We need one hand screw that serves two places on a desk telescope, 600 a year in all. Both tapped holes are M4 x 0.7 in brass.

In the first place, measured from the column axis, the tip presses on the column at radius 8. The hub's wall ends at radius 10.8, but a rim just below spreads to radius 19.5 and gets in the way of fingers.

In the second, measured from the rod axis, the tip stands in a groove 4.5 mm wide whose floor is at radius 3.5. The surrounding wall ends at radius 9.2.

Users tighten it with finger and thumb to at most 0.3 N·m, without tools, several times a day indoors. It is in plain view on polished brass.

One length has to suit both places, and the hub's rim sets it. A 13 mm shank puts the underside of the head at radius 21 there, outside the 19.5 mm rim. On the rod the head stands at radius 16.5, which leaves 7.3 mm of finger room.

The screw is turned from C360 brass bar and polished. Its head is 11 mm across and 7 mm long, with a slightly domed end. At 0.3 N·m each finger pushes with 0.3 / 0.011 = 27 N, so the rim has a straight knurl of 36 grooves, 0.3 mm deep.

The M4 thread stops 1.5 mm short of the head, which gives the die room to run out. The tip is chamfered to 3 mm, so it starts easily in the hole and enters the 4.5 mm groove.

The model, in CadQuery:

```python
"""Thumbscrew. The underside of its head lies on z = 0 and its tip on z = -13; z points away from the column or rod."""

import cadquery as cq

KNOB_D, KNOB_L, KNOB_RIBS, KNOB_KNURL, KNOB_SHANK = 11, 7, 36, 0.3, 13


def knurl(d, ribs, deep):
    """The grooves of a straight knurl."""
    return cq.Workplane("XY").polarArray(d / 2, 0, 360, ribs).polygon(4, 2 * deep)


def thumbscrew_blank(d):
    profile = (
        cq.Sketch()
        .polygon([
            (0, -KNOB_SHANK),
            (d / 2 - 0.5, -KNOB_SHANK),
            (d / 2, 0.5 - KNOB_SHANK),
            (d / 2, 0),
            (KNOB_D / 2, 0),
            (KNOB_D / 2, KNOB_L - 0.5),
            (2.5, KNOB_L),
            (0, KNOB_L),
            (0, -KNOB_SHANK),
        ])
        .vertices(">X")
        .fillet(0.8)
        .reset()
        .vertices(cq.selectors.NearestToPointSelector((2.5, KNOB_L, 0)))
        .fillet(15)
        .reset()
    )
    return cq.Workplane("XZ").placeSketch(profile).revolve(360, (0, 0, 0), (0, 1, 0))


d = 4

result = thumbscrew_blank(d).cut(knurl(KNOB_D, KNOB_RIBS, KNOB_KNURL).extrude(KNOB_L))
```
